At each end of a ball guide carriage, this cap turns 6.35 mm balls, at up to 1 m/s, out of the 3.3 mm radius grooves of a rail 34 by 29 into return bores, and spreads grease from an M6 × 0.75 nipple 39 up. From the rail's middle plane and the bed, balls arrive 16.5 out, 19.5 and 29 up, and return 26.9 out, 13.5 and 35 up, round guides of 4.5 mm radius; the body offers 6.5 seats, 3 deep, at 28 out, 24.25 up, and M4 threads there and at 15 out, 40.5 up. It holds retainer ends 2.5 long (16 by 1.5 at 32 up; 1.6 by 3.4 at 14.8 out, 12.3 up), 4 by 1 seal strips at 19.3 out, 9.2 up, and an end seal by 7 mm hooks at 26.5 out, 8.3 up; the table is 48 up. Yearly need: 120,000.

So many pockets in one face call for moulding, and PA6-GF30 is stiff enough to hold the ball paths in line. Everything that guides balls or grease opens to the inner face, where the mould parts.

A turn of 6 mm radius with a 6.8 mm passage reaches 9.4 mm deep, so the cap is 12 mm thick. To lift a ball out, a pointed scoop fills the rail's groove to within 0.19 mm at its tip and starts a 30 degree ramp, tangent to the turn. Spigots 0.05 mm smaller a side than their seats set the ramp against the raceway.

The body's end face closes the grease channels, and ribs 0.4 mm wide and 0.04 mm high around them are pressed down by the screws. Screw heads sit in counterbores on a 4 mm floor, out of the end seal's way. Pockets in the front even out the walls. Under each leg, a lug stands in a recess to catch a seal hook.

The model, in build123d:

```python
"""End cap. Inner face on y = 0; the cap stands out toward -y."""

from math import cos, radians, sin, tan
from build123d import *

RAIL_W, RAIL_H, WAIST_W, RAIL_TOP_W = 34, 29, 24, 25
FOOT_H, FOOT_CHAMFER, GROOVE_LEAD = 5.5, 0.7, 2
SHOULDER_ANGLE = 15  # leaves each groove wider than a ball's contact patch at the static rating
BALL_D, GROOVE_R, CONTACT_ANGLE, PRELOAD = 6.35, 3.3, 45, 0.01  # the preload is set by the choice of ball grade
ROW_X, ROW_MID_Z, ROW_SPAN = 16.5, 24.25, 9.5
TURN_R, TURN_TILT, RETURN_D = 6, 30, 6.8
BOTTOM_Z = 7.5
ROOT_R = 0.5  # in inside corners, against cracks
CEILING_Z = 33
LEG_X = 16.2
REBATE_Z = 9.7
UPPER_SCREW, LOWER_SCREW = (15, 40.5), (28, ROW_MID_Z)
SPIGOT_D = 6.5
SPIGOT_L = 2.6
CAP_W, CAP_TOP_Z, CAP_T, CAP_TOP_R, CAP_CHAMFER, CAP_GAP = 67, 46.5, 12, 2.5, 2.5, 0.4
SIDE_PORT_D, SIDE_PORT_Y, SIDE_PORT_Z, SIDE_PORT_DEEP = 4, 6, 40.5, 2.5
SKIN = 1  # between a side port and its grease way, pierced to take a side nipple
PORT_Z = 39
PORT_D = 6
WALL, FLOOR, POCKET_R, DRAFT, PLAY = 2, 4, 1, 0.6, 0.1
FIT, LEAD = 0.05, 0.3  # play a side and lead-in of all that lines up the ball paths
GATE_ROOM, GATE_X, GATE_W = 0.4, 2.75, 1.8  # for the gate scars on guides and retainers
SCREW_HOLE_D, SCREW_CBORE_D = 4.4, 7.6  # the screws are locked and take 0.5 N m only
SCOOP_ANGLE, SCOOP_GAP, SCOOP_LAND = 30, 0.15, 0.25  # the tip lies lower than where a ball meets the ramp
SCOOP_D, SCOOP_Y, SCOOP_SWEEP, RAMP_L, SHUT_OFF = 7.5, 4.8, 30, 2.5, 3
DUCT_Z = 35.7
DUCT_W = 2
DUCT_DEEP = 1.2
RIB_W, RIB_H = 0.4, 0.04  # ribs all round the ducts, which the screws press onto the body
GUIDE_R, GUIDE_W, GUIDE_CONE, WEB_W, WEB_T = 4.5, 8.4, 0.08, 4.4, 2.4
BACK_GAP = 0.2
TRAY_T = 1.5
TAB_W = 16
TAB_L = 2.5
LOWER_Z, TONGUE_W, TONGUE_H, TONGUE_X = 10.6, 1.6, 3.4, 14.8
CORE_T = 1
HOOK_X = 26.5
HOOK_W = 7
HOOK_L = 7.5
EYE_Y = 4.5
EYE_L = 3
LUG_W = 2.4
LUG_H = 1.8
STRIP_W = 4
STRIP_X = 19.3
ROWS = [(side, level) for side in (1, -1) for level in (1, -1)]
SCREWS = [(side * x, z) for x, z in (UPPER_SCREW, LOWER_SCREW) for side in (1, -1)]
SPIGOTS = SCREWS[2:]
GROOVE_OFFSET = GROOVE_R - BALL_D / 2 + PRELOAD / 2
FLARE_Z = FOOT_H + (RAIL_W - WAIST_W) / 2
TRAY_Z = CEILING_Z - BACK_GAP
STRIP_Z = REBATE_Z - CORE_T
WELL_X = CAP_W / 2 - SIDE_PORT_DEEP - SKIN - DUCT_W / 2
CATCH_Y = CAP_T - EYE_Y - EYE_L / 2 + 2 * PLAY  # the face of a lug that stops its hook
LUG_CORE_W = LUG_W + 2 * CATCH_Y * tan(radians(SHUT_OFF))  # the groove through which the mould forms that face
BASE = (Align.CENTER, Align.CENTER, Align.MIN)


def row_point(side, level, distance=0, angle=0):
    """(x, z) at a distance from a loaded row's centre line, away from the rail's head."""
    return (side * (ROW_X + distance * cos(radians(angle))),
            ROW_MID_Z + level * (ROW_SPAN / 2 + distance * sin(radians(angle))))


RAIL_GROOVES = [row_point(*row, GROOVE_OFFSET, CONTACT_ANGLE) for row in ROWS]
TURN_X, TURN_Z = row_point(1, 1, TURN_R, TURN_TILT)


def mirrored(half):
    """A whole outline from its right half."""
    return half + [(-x, z) for x, z in reversed(half)]


def turn_plane(level):
    """The plane of a cap's inner face, with the origin on the axis of a right-hand turn and y along it."""
    return Plane.XZ * Pos(*row_point(1, level, TURN_R, TURN_TILT)) * Rot(Z=level * TURN_TILT)


def rail_section(stock=0, root=True):
    """The rail's section, with grinding stock on foot, flanks, top and grooves, and a chamfer in the head's root."""
    w, waist, top = RAIL_W / 2 + stock, WAIST_W / 2, RAIL_TOP_W / 2
    neck, head = top + GROOVE_LEAD, RAIL_H - GROOVE_LEAD * tan(radians(SHOULDER_ANGLE))
    under, chin = 2 * ROW_MID_Z - head, 2 * ROW_MID_Z - RAIL_H
    corner = [(waist, chin - (top - waist)), (top, chin)] if root else [(waist, chin - (top - waist) * tan(radians(SHOULDER_ANGLE)))]
    with BuildSketch() as section:
        Polygon(*mirrored([(w - FOOT_CHAMFER - 2 * stock, -stock), (w, FOOT_CHAMFER + stock), (w, FOOT_H - stock),
                           (waist, FLARE_Z), *corner, (neck, under), (w, under),
                           (w, head), (neck, head), (top - stock / tan(radians(SHOULDER_ANGLE)), RAIL_H + stock)]), align=None)
        with Locations(*RAIL_GROOVES):
            Circle(GROOVE_R - stock, mode=Mode.SUBTRACT)
    return section.sketch


def rail_opening(gap):
    """The rail's section, grown all round by a gap."""
    with BuildSketch() as opening:
        add(rail_section())
        offset(amount=gap)
    return opening.sketch


def rail_notch(gap):
    """The right half of a plain polygon that keeps roughly a gap from the rail, from the top down."""
    head, waist = RAIL_W / 2 + gap, WAIST_W / 2 + gap
    return [(RAIL_TOP_W / 2 + gap, RAIL_H + gap), (head, RAIL_H + gap - (RAIL_W - RAIL_TOP_W) / 2), (head, ROW_MID_Z - gap),
            (waist, ROW_MID_Z - gap - (head - waist)), (waist, FLARE_Z + gap / 2)]


def cap_outline(inset=0):
    with BuildSketch() as outline:
        with Locations((0, (CAP_TOP_Z + BOTTOM_Z) / 2)):
            Rectangle(CAP_W - 2 * inset, CAP_TOP_Z - BOTTOM_Z - 2 * inset)
        chamfer(outline.vertices().group_by(Axis.Y)[0], CAP_CHAMFER)
        fillet(outline.vertices().group_by(Axis.Y)[-1], CAP_TOP_R)
    return outline.sketch


def half_spool(play=0):
    """Half a roller with slightly coned ends, lying on z = 0 along y."""
    r, w = GUIDE_R + play, GUIDE_W / 2 + play
    with BuildPart() as spool:
        with BuildSketch():
            Polygon((0, -w), (r, GUIDE_CONE - w), (r, w - GUIDE_CONE), (0, w), align=None)
        revolve(axis=Axis.Y, revolution_arc=-180)
    return spool.part


def half_wheel(grow=0):
    """The room that the balls sweep in a half turn, and all inside it."""
    r = RETURN_D / 2 + grow
    with BuildPart() as wheel:
        with BuildSketch():
            with BuildLine():
                Polyline((TURN_R, r), (0, r + GUIDE_CONE), (0, -r - GUIDE_CONE), (TURN_R, -r))
                ThreePointArc((TURN_R, -r), (TURN_R + r, 0), (TURN_R, r))
            make_face()
        revolve(axis=Axis.Y, revolution_arc=-180)
    return wheel.part


def scoop_room():
    """A turn's entry: a straight ramp, tangent to the turn, that ends in a thin pointed tongue in the rail's groove."""
    a, tip = radians(SCOOP_ANGLE), TURN_R + BALL_D / 2 - SCOOP_GAP - SCOOP_LAND
    tip_depth = (TURN_R + RETURN_D / 2 - tip * cos(a)) / sin(a)
    with BuildPart() as room:
        with BuildSketch(Pos(X=-TURN_R)):
            Circle(SCOOP_D / 2)
        extrude(amount=SCOOP_Y, taper=SHUT_OFF)
        split(bisect_by=Plane(Pos(-tip, 0, tip_depth) * Rot(Y=-SCOOP_SWEEP)), keep=Keep.BOTTOM)
        with BuildSketch(Rot(Y=SCOOP_ANGLE) * Pos(X=-TURN_R)):
            Circle(RETURN_D / 2)
        extrude(amount=-RAMP_L)
        split(bisect_by=Plane.XY)
    return room.part


def cap_ducts():
    """The grease ways in the right half of a cap's inner face: from the port to the guide, and on to the side port."""
    with BuildSketch() as ducts:
        with Locations((0, DUCT_Z - DUCT_W / 2)):
            Rectangle(TURN_X, DUCT_W, align=Align.MIN)
            Rectangle(DUCT_W, 2 * DUCT_W, align=Align.MIN)
        with Locations((TURN_X - DUCT_W, SIDE_PORT_Z + DUCT_W / 2)):
            Rectangle(DUCT_W, SIDE_PORT_Z - DUCT_Z, align=(Align.MIN, Align.MAX))
            Rectangle(WELL_X - TURN_X + 1.5 * DUCT_W, DUCT_W, align=(Align.MIN, Align.MAX))
    return ducts.sketch


def cap_hollows():
    """All that is sunk into a cap's inner face: turns, scoops, guide seats, grease ways and slots."""
    with BuildPart() as hollows:
        for level in (1, -1):
            with Locations(turn_plane(level)):
                add([half_wheel(), scoop_room(), half_spool(FIT)])
                with Locations((GATE_X, level * GUIDE_W / 2)):
                    Box(GATE_W, 2 * GATE_ROOM, GATE_W, align=BASE)
        # The guide's web, and the chamber before it that feeds both turns alike
        for width, deep, taper in ((WEB_W + 2 * FIT, WEB_T + FIT, 0), (DUCT_W, GUIDE_R + DUCT_DEEP, DRAFT)):
            with BuildSketch(Plane.XZ * Pos(TURN_X, ROW_MID_Z)):
                Rectangle(width, 2 * (TURN_Z - ROW_MID_Z))
            extrude(amount=deep, taper=taper)
        with BuildSketch(Plane.XZ):
            add(cap_ducts())
        extrude(amount=DUCT_DEEP)
        with BuildSketch(Plane.XZ * Pos(WELL_X, SIDE_PORT_Z)):
            Rectangle(DUCT_W, DUCT_W)
        extrude(amount=SIDE_PORT_Y + DUCT_W / 2, taper=DRAFT)
        with BuildSketch(Plane.XZ * Pos(HOOK_X, BOTTOM_Z)):
            Rectangle(LUG_CORE_W, 2 * LUG_H)
        extrude(amount=CATCH_Y, taper=SHUT_OFF)
        for at, w, h in (((0, TRAY_Z - TRAY_T / 2), TAB_W + 2 * PLAY, TRAY_T + 2 * PLAY),
                         ((TONGUE_X, LOWER_Z + TONGUE_H / 2), TONGUE_W + 2 * FIT, TONGUE_H + 2 * FIT)):
            with BuildSketch(Plane.XZ * Pos(*at)):
                Rectangle(w, h)
            extrude(amount=TAB_L + GATE_ROOM)
            with BuildSketch(Plane.XZ * Pos(*at)):
                Rectangle(w + 2 * LEAD, h + 2 * LEAD)
            extrude(amount=LEAD, taper=45)
        mirror(about=Plane.YZ)
    return hollows.part


def cap_ribs():
    """A fine rib round the port and the grease ways, from guide seat to guide seat."""
    with BuildSketch() as ways:
        add(cap_ducts())
        mirror(about=Plane.YZ)
        with Locations((0, PORT_Z)):
            Circle(PORT_D / 2)
    with BuildPart() as ribs:
        with BuildSketch(Plane.XZ):
            offset(ways.sketch, 2 * RIB_W, mode=Mode.ADD)
            offset(ways.sketch, RIB_W, mode=Mode.SUBTRACT)
            for side in (1, -1):
                with Locations(Pos(side * TURN_X, TURN_Z) * Rot(Z=side * TURN_TILT)):
                    Rectangle(2 * (GUIDE_R + PLAY), GUIDE_W + 2 * GATE_ROOM, mode=Mode.SUBTRACT)
        extrude(amount=-RIB_H)
    return ribs.part


def hook_rooms():
    """The recess under each leg of a cap that takes a hook of the seal's core, with the lug left standing in it."""
    with BuildPart() as rooms:
        with BuildSketch(Plane.XZ.offset(CAP_T) * Pos(HOOK_X, BOTTOM_Z)):
            Rectangle(HOOK_W + 4 * PLAY, 2 * LUG_H)
        extrude(amount=-HOOK_L - CAP_GAP, taper=DRAFT)
        with BuildSketch(Plane.XZ * Pos(HOOK_X, BOTTOM_Z)):
            Rectangle(LUG_CORE_W, 4 * LUG_H)
        extrude(amount=CATCH_Y + LUG_W, taper=SHUT_OFF, mode=Mode.SUBTRACT)
        mirror(about=Plane.YZ)
    return rooms.part


def side_seal_slots():
    """Each takes the bare edge of a strip; the step over the lip keeps the strip from sliding out toward the rail."""
    with BuildSketch() as slots:
        with Locations((STRIP_X, STRIP_Z + CORE_T / 2)):
            Rectangle(STRIP_W + 2 * PLAY, CORE_T + 2 * PLAY)
        with Locations((0, STRIP_Z + CAP_GAP)):
            Rectangle(STRIP_X + CAP_GAP, STRIP_Z, align=(Align.MIN, Align.MAX))
        mirror(about=Plane.YZ)
    return slots.sketch


def side_port(side):
    """The blind port in one side of a cap."""
    with BuildPart() as port:
        with BuildSketch(Plane((side * CAP_W / 2, -SIDE_PORT_Y, SIDE_PORT_Z), z_dir=(-side, 0, 0))):
            Circle(SIDE_PORT_D / 2)
        extrude(amount=SIDE_PORT_DEEP, taper=2 * DRAFT)
    return port.part


def cap_coring():
    """The two pockets under the end seal that bring the cap to even walls."""
    front = Plane.XZ.offset(CAP_T)
    with BuildPart() as coring:
        with BuildSketch(front):
            add(cap_outline(WALL))
            split(bisect_by=Plane.YZ.offset(WALL / 2))
            Polygon(*mirrored([(LEG_X + WALL, BOTTOM_Z)] + rail_notch(CAP_GAP + WALL)[::-1]), align=None, mode=Mode.SUBTRACT)
            with Locations((0, REBATE_Z)):
                Rectangle(2 * (STRIP_X + WALL) + STRIP_W, 2 * WALL, mode=Mode.SUBTRACT)
            with Locations(UPPER_SCREW, LOWER_SCREW, (0, PORT_Z)):
                Circle(SCREW_CBORE_D / 2 + WALL, mode=Mode.SUBTRACT)
            with Locations((HOOK_X, BOTTOM_Z)):
                Rectangle(HOOK_W + 2 * WALL, 2 * (LUG_H + WALL), mode=Mode.SUBTRACT)
            offset(amount=-POCKET_R)
            offset(amount=POCKET_R)
        extrude(amount=FLOOR - CAP_T)
        draft(coring.faces().filter_by(Axis.Y, reverse=True), -front, DRAFT)
        fillet(coring.edges().group_by(Axis.Y)[-1], ROOT_R)
        with Locations(turn_plane(1), turn_plane(-1)):
            add(half_wheel(WALL), mode=Mode.SUBTRACT)
        with BuildSketch(Plane.XZ * Pos(TURN_X, ROW_MID_Z)):
            Rectangle(DUCT_W + 3 * WALL, ROW_SPAN)
        extrude(amount=GUIDE_R + DUCT_DEEP + WALL, mode=Mode.SUBTRACT)
        with BuildSketch(Plane.XZ * Pos(WELL_X - DUCT_W / 2 - WALL, SIDE_PORT_Z - SIDE_PORT_D / 2 - WALL)):
            Rectangle(CAP_T, CAP_T, align=Align.MIN)
        extrude(amount=SIDE_PORT_Y + SIDE_PORT_D / 2 + WALL, taper=DRAFT, mode=Mode.SUBTRACT)
        mirror(about=Plane.YZ)
    return coring.part


with BuildPart() as cap:
    with BuildSketch(Plane.XZ):
        add(cap_outline())
        add([rail_opening(CAP_GAP), side_seal_slots()], mode=Mode.SUBTRACT)
        with Locations(*RAIL_GROOVES):
            Circle(GROOVE_R - SCOOP_GAP)
    extrude(amount=CAP_T)
    draft(cap.faces().filter_by(Axis.Y, reverse=True), Plane.XZ, DRAFT)
    with BuildSketch(Plane.XZ):
        with Locations(*SPIGOTS):
            Circle(SPIGOT_D / 2 - FIT)
    extrude(amount=-SPIGOT_L)
    chamfer(cap.faces().group_by(Axis.Y)[-1].edges(), LEAD)
    add([cap_hollows(), cap_coring(), hook_rooms(), side_port(1), side_port(-1)], mode=Mode.SUBTRACT)
    add(cap_ribs())
    with Locations(Plane.XZ.offset(CAP_T)):
        with Locations(*SCREWS):
            Hole(SCREW_HOLE_D / 2)
        with Locations((0, PORT_Z)):
            Hole(PORT_D / 2)
    with BuildSketch(Plane.XZ.offset(CAP_T)):
        with Locations(*SCREWS):
            Circle(SCREW_CBORE_D / 2)
    extrude(amount=FLOOR - CAP_T, taper=DRAFT, mode=Mode.SUBTRACT)

result = cap.part
```
